Where an encoder lead leaves a motor, a small lid must press its rubber grommet shut and keep the lead from being pulled out. The datum is the flat top of the tower it sits on, at the lead's axis.

- Tower top: 20 mm wide, reaching 5.7 mm behind the lead, with a round nose of 5.5 mm radius in front
- Grommet: about 7.8 mm across, standing 0.1 mm proud of the top
- Lead: 4.7 mm across; under the grommet it carries a crimped flange of 6.8 mm
- Fixing: 1.8 mm pilot holes, 7 mm deep, 7.2 mm to each side of the lead, for 2.2 × 8 mm tapping screws
- The lead bends away just outside
- Splashed with coolant and oil; yearly need 100,000

Glass-filled PBT, flame-retardant, stands oil and warmth and is stiff enough to keep the grommet squeezed between two screws. The cap is moulded, parted at its underside and gated at the rear edge.

It is a plate 2.3 mm thick that follows the tower's outline, so it has no overhanging edge. Its flat underside pushes the grommet down by 0.1 mm.

The lead's hole starts at 5.4 mm. That passes the 4.7 mm lead freely, but not the 6.8 mm flange, so a pull on the lead ends in the cap and its screws. A round collar, 8.4 mm across at its foot and 1 mm high, lengthens the hole. Toward the top the hole flares to 6.6 mm, so the lead does not bend over a sharp edge.

The screw holes are 2.4 mm, clear of the thread. The rear top edge has a 0.7 mm chamfer.

The part in build123d (millimetres):

```python
"""Lead cap."""

from math import cos, radians, sin
from build123d import *

CAST_R = 0.8
BRACKET_END = 79.3
COVER_GASKET_T = 1
COVER_SQUEEZE = 0.35
COVER_AT = BRACKET_END + COVER_GASKET_T - COVER_SQUEEZE
COVER_END = 93.4
COVER_W = 79
COVER_DRAFT = 1.5
TOWER_W, TOWER_TILT, TOWER_X, TOWER_Y, TOWER_NOSE_R = 20.6, 20, 83.7, 45.7, 5.5
TOWER_BACK = 5.7
TOWER_INSET = 0.3
CAP_T, CAP_SCREW, CAP_COLLAR_D, CAP_COLLAR_H = 2.3, 7.2, 8.4, 1
LEAD_HOLE = 5.6
UP = (Align.CENTER, Align.CENTER, Align.MIN)
TOWER = Plane((0, TOWER_Y, TOWER_X), x_dir=(1, 0, 0), z_dir=(0, cos(radians(TOWER_TILT)), -sin(radians(TOWER_TILT))))


def level(z):
    return Plane.XY.offset(z)


def half_section(points, rounded=()):
    """A face through (radius, z) points, to be revolved; the corners with those numbers get the castings' radius."""
    with BuildSketch(Plane.XZ) as section:
        with BuildLine():
            Polyline(*points, close=True)
        make_face()
        for k in rounded:
            fillet(section.vertices().sort_by_distance((*points[k], 0))[0], CAST_R)
    return section.sketch


def bored(contour):
    """All that lies inside a turned contour."""
    return half_section([(0, contour[0][1]), *contour, (0, contour[-1][1])])


def tower_block(width):
    """What the lead's tower and its cap are cut from: a drafted wedge with a round nose."""
    foot = COVER_W / 2 - 1
    with BuildPart() as block:
        with BuildSketch(level(COVER_AT)):
            with Locations((0, foot)):
                Rectangle(width, 14, align=(Align.CENTER, Align.MIN))
        extrude(amount=COVER_END - COVER_AT, taper=COVER_DRAFT)
        with BuildSketch(Plane.XZ.offset(-COVER_W / 2 - 0.4)):
            with Locations((0, TOWER_X)):
                Circle(TOWER_NOSE_R)
        extrude(amount=-11)
        split(bisect_by=Plane(TOWER.from_local_coords((0, -TOWER_BACK)), z_dir=TOWER.y_dir))
    return block.part


with BuildPart() as cap:
    add(TOWER.to_local_coords(tower_block(TOWER_W - 2 * TOWER_INSET)))
    Box(2 * TOWER_W, 2 * TOWER_W, CAP_T, align=UP, mode=Mode.INTERSECT)
    extrude(cap.faces().sort_by(Axis.Z)[0], -CAP_T, mode=Mode.INTERSECT)
    chamfer(cap.faces().sort_by(Axis.Z)[-1].edges().sort_by(Axis.Y)[0], 0.7)
    with BuildSketch(level(CAP_T)):
        Circle(CAP_COLLAR_D / 2)
    extrude(amount=CAP_COLLAR_H, taper=20)
    top = CAP_T + CAP_COLLAR_H  # the mouth flares, so that the lead can bend
    revolve(bored([(LEAD_HOLE / 2 - 0.1, 0), (LEAD_HOLE / 2, 1.2), (LEAD_HOLE / 2 + 0.5, top)]), Axis.Z, mode=Mode.SUBTRACT)
    with GridLocations(2 * CAP_SCREW, 0, 2, 1):
        Hole(2.4 / 2)

result = cap.part
```
